- Ties one end of an open toothed belt to the lifting carriage of a test rig.
- Ten a year, two per rig: one belt end leaves upward, the other downward.
- Belt: HTD 3M, 9 mm wide, 3 mm pitch, teeth 1.1 mm high, 1.18 mm thick between the teeth. Pull up to 80 N.
- Datum: middle of the belt's width, on the land between its teeth, at the middle of the clamped length.
- Carriage plate: its face is 15 mm to the rear. It has a clearance hole for an M4 screw 6.5 mm below the datum and a slip hole for a 4 mm dowel 6.5 mm above. Both lie 4.5 mm from the land, on the toothed side.
- A flat clamp plate closes on the belt's back with two M3 screws, 9 mm to the front and rear of the datum.
- Room: another plate 19 mm to the front, and the part must shift 4 mm forward to get its dowel into the plate. A housing begins 13.5 mm from the datum along the belt.

Friction alone is a poor way to hold a belt, so the teeth carry the pull. Eight grooves at 3 mm pitch take 10 N each at 80 N, and make the block 24 mm long, 1.5 mm short of the housing.

The belt lies in a trough 9.4 mm wide and 1 mm deep. Between its teeth it is 1.18 mm thick, so the clamp plate squeezes it by 0.18 mm, or 15 %, before it lands on the block. The squeeze doesn't depend on how hard the screws are turned.

The foot reaches back 15 mm to the carriage plate. There the dowel takes position and shear, and one M4 thread takes the tilt. In the worse of the two places the screw is 5.5 mm from the tipping edge: 80 × 15/5.5 = 218 N, little for an M4.

It is milled from 6061. The grooves have round ends that run past the trough, so a 2 mm cutter makes them in plain passes.

CAD program (CadQuery, mm):

```python
"""Belt anchor. An end of the belt lies along y in its trough, with the teeth in the grooves; its foot, toward +x, stands on the rear plate.
z = 0 is the face that the clamp plate (keeper) lands on; the brief's datum, on the land between the belt's teeth, is at z = -1."""

import cadquery as cq

PITCH = {2: 0.4, 3: 0.5, 4: 0.7, 5: 0.8, 6: 1, 8: 1.25}
LEAD_IN = 0.4
TIGHT = 0.02  # off a hole that a pin or a bush is pressed into
COLUMN = 30
COLUMN_Y = 81
COLUMN_BACK = COLUMN_Y + COLUMN / 2
BELT_PITCH = 3
BELT_W = 9
GROOVE, GROOVE_DEEP = 2, 1.28
BELT_Y = 83
PLATE_GAP = 2
PLATE_BACK = COLUMN_BACK + PLATE_GAP
GRIP_TEETH, GRIP_W, GRIP_DEEP = 8, BELT_W + 0.4, 1  # the trough is shallower than the belt's back is thick: the keeper squeezes it 15%, and lands on the anchor
GRIP_YS = [(k - (GRIP_TEETH - 1) / 2) * BELT_PITCH for k in range(GRIP_TEETH)]
ANCHOR_L, ANCHOR_T, ANCHOR_FOOT, ANCHOR_FIXINGS, ANCHOR_THREAD = GRIP_TEETH * BELT_PITCH, 11, PLATE_BACK - BELT_Y, 6.5, 9
KEEPER_W = 27
KEEPER_SCREWS = [(-9, 0), (9, 0)]
DOWEL = 4
DOWEL_HOLE = 8


def tap_drill(m):
    return round(m - PITCH[m], 1)


def pilot_depth(m, depth):
    return depth + 3 * PITCH[m]


anchor = (
    cq.Workplane("XY")
    .moveTo((ANCHOR_FOOT - KEEPER_W / 2) / 2, 0)
    .rect(ANCHOR_FOOT + KEEPER_W / 2, ANCHOR_L)
    .extrude(-ANCHOR_T)
    .pushPoints([(0, 0)])
    .rect(GRIP_W, ANCHOR_L)
    .cutBlind(-GRIP_DEEP)
    .pushPoints([(0, y) for y in GRIP_YS])
    .slot2D(GRIP_W + GROOVE, GROOVE)
    .cutBlind(-GRIP_DEEP - GROOVE_DEEP)
    .pushPoints(KEEPER_SCREWS)
    .hole(3)
)

foot = cq.Workplane("YZ", origin=(ANCHOR_FOOT, 0, -ANCHOR_T / 2))
anchor = (
    anchor.copyWorkplane(foot)
    # A blind tapped hole, drilled three pitches deeper.
    .pushPoints([(-ANCHOR_FIXINGS, 0)])
    .hole(4, ANCHOR_THREAD)
    .pushPoints([(-ANCHOR_FIXINGS, 0)])
    .hole(tap_drill(4), pilot_depth(4, ANCHOR_THREAD))
    # A fitting bore with its lead-in.
    .pushPoints([(ANCHOR_FIXINGS, 0)])
    .cskHole(DOWEL - TIGHT, DOWEL - TIGHT + 2 * LEAD_IN, 90, DOWEL_HOLE)
)

result = anchor
```
